Twenty-five times a year we need the cover of a dry drive box that works 10 m under water. It stands on a flat plate, 130 mm wide and 139 mm long with 26 mm corners. The datum is an upright shaft's axis on the plate's top face; the plate reaches from y = -60 to 79 mm. An O-ring of 2 mm cord lies in the plate 9.2 mm in from the edge. Eight M4 screws and two 3 mm dowels come up through the plate, 4.2 mm in, the screws by 12 mm. The screws stand at x = ±32 along front and rear and at y = -20.5 and 39.5 along each side, the dowels at y = 9.5, one each side. The mechanism needs x = ±51, y = -35 to 66 and 39 mm of height. The shaft's 10 mm journal ends 44.3 mm up and pushes sideways with up to 370 N as it swings slowly. Two M10 fittings, 20 mm long with nuts inside, pass the front wall at x = ±16, z = 19.5. Outside, a float hangs on two M4 screws in the rear wall at x = ±25, z = 26.

The cover must seal, take threads and serve as a bearing. Acetal does all three, so one block is milled and no bush or insert is added.

The wall is 12 mm thick because screws and seal share its foot: the threads end 6.2 mm in from the edge, and the O-ring's groove starts at 7.9 mm. This also leaves room for blind M4 threads, 9.1 mm deep, for the float.

The inside is 39.5 mm high under a 7.5 mm roof. Water at 10 m presses with 0.1 MPa. On a clamped plate of 106 x 115 mm that gives about 7 MPa and a sag of some 0.2 mm, most of it in the middle.

There a blind 10 mm hole reaches 45 mm up and carries the journal. It leaves 0.7 mm above the shaft, more than the sag, and 2 mm of roof. About 4 mm of journal bears, so 370 N is about 9 MPa. That suits slow swings, but wear has to be tested.

CAD program (CadQuery, mm):

```python
"""Drive cover."""

import cadquery as cq

FLOAT_TOP = -25
FLOAT_CHIN = -57
FLOAT_SCREWS = [(x, (FLOAT_TOP + FLOAT_CHIN) / 2) for x in (25, -25)]
DRIVE_Z = -67
BOX_W, BOX_FRONT, BOX_REAR, BOX_H = 130, -60, 79, 47
BOX_R, BOX_WALL, BOX_ROOM = 26, 12, 39.5
BOX_Y, BOX_L = (BOX_FRONT + BOX_REAR) / 2, BOX_REAR - BOX_FRONT
RIM_LINE = 4.2
COVER_SCREWS = [(s * (BOX_W / 2 - RIM_LINE), BOX_Y + y) for s in (1, -1) for y in (-30, 30)] + [(x, BOX_Y + s * (BOX_L / 2 - RIM_LINE)) for s in (1, -1) for x in (-32, 32)]
COVER_DOWELS = [(s * (BOX_W / 2 - RIM_LINE), BOX_Y) for s in (1, -1)]
DOWEL_SLIP = 3.03
BOX_PORT_X = 16
AXIS_Z = 19.5
JOURNAL = 10
JOURNAL_SEAT = 45
PORT_THREAD = 10
PITCH = {2: 0.4, 3: 0.5, 4: 0.7, 5: 0.8, 6: 1, 10: 1.5}
CORE = {2: 1.6, 3: 2.5, 4: 3.3, 5: 4.2, 6: 5, 10: 8.5}
CLEAR = {2: 2.4, 3: 3.4, 4: 4.5, 5: 5.5, 10: 10.2}
TAP_DEEP = {"slide": 4.4, "plate": 5, "retainer": 5.5, "base": 6, "standoff": 7, "float": 9.1, "crank": 13, "cover": 13.5, "link": 15}


def drill_depth(size, depth):
    return round(depth + 1.5 * PITCH[size] + 0.1, 1)


def tapped(places, size, depth):
    """A blind thread, with its core hole running on below it."""
    thread = places.circle(size / 2).extrude(depth)
    core = places.circle(CORE[size] / 2).extrude(drill_depth(size, depth))
    return thread.union(core)


BOX_PORTS = [(s * BOX_PORT_X, AXIS_Z) for s in (-1, 1)]
FLOAT_HOLES = [(x, z - DRIVE_Z) for x, z in FLOAT_SCREWS]


def box_block(height, inset=0):
    """The drive box in plan, so far in from its edge, raised to a height."""
    return (
        cq.Workplane("XY", origin=(0, BOX_Y, 0))
        .rect(BOX_W - 2 * inset, BOX_L - 2 * inset)
        .extrude(height)
        .edges("|Z")
        .fillet(BOX_R - inset)
    )


underside = cq.Workplane("XY")
front = cq.Workplane("XZ", origin=(0, BOX_FRONT, 0))
rear = cq.Workplane("XZ", origin=(0, BOX_REAR, 0))

cover = box_block(BOX_H).faces(">Z").edges().chamfer(1)
cover = cover.cut(box_block(BOX_ROOM, BOX_WALL))

# the crank shaft's upper bearing
bearing = cq.Workplane("XY", origin=(0, 0, BOX_ROOM)).circle(JOURNAL / 2).extrude(JOURNAL_SEAT - BOX_ROOM)
cover = cover.cut(bearing)

cover = cover.cut(tapped(underside.pushPoints(COVER_SCREWS), 4, TAP_DEEP["cover"]))
cover = cover.cut(underside.pushPoints(COVER_DOWELS).circle(DOWEL_SLIP / 2).extrude(6))
cover = cover.cut(front.pushPoints(BOX_PORTS).circle(CLEAR[PORT_THREAD] / 2).extrude(-BOX_WALL))
cover = cover.cut(tapped(rear.pushPoints(FLOAT_HOLES), 4, TAP_DEEP["float"]))

result = cover
```
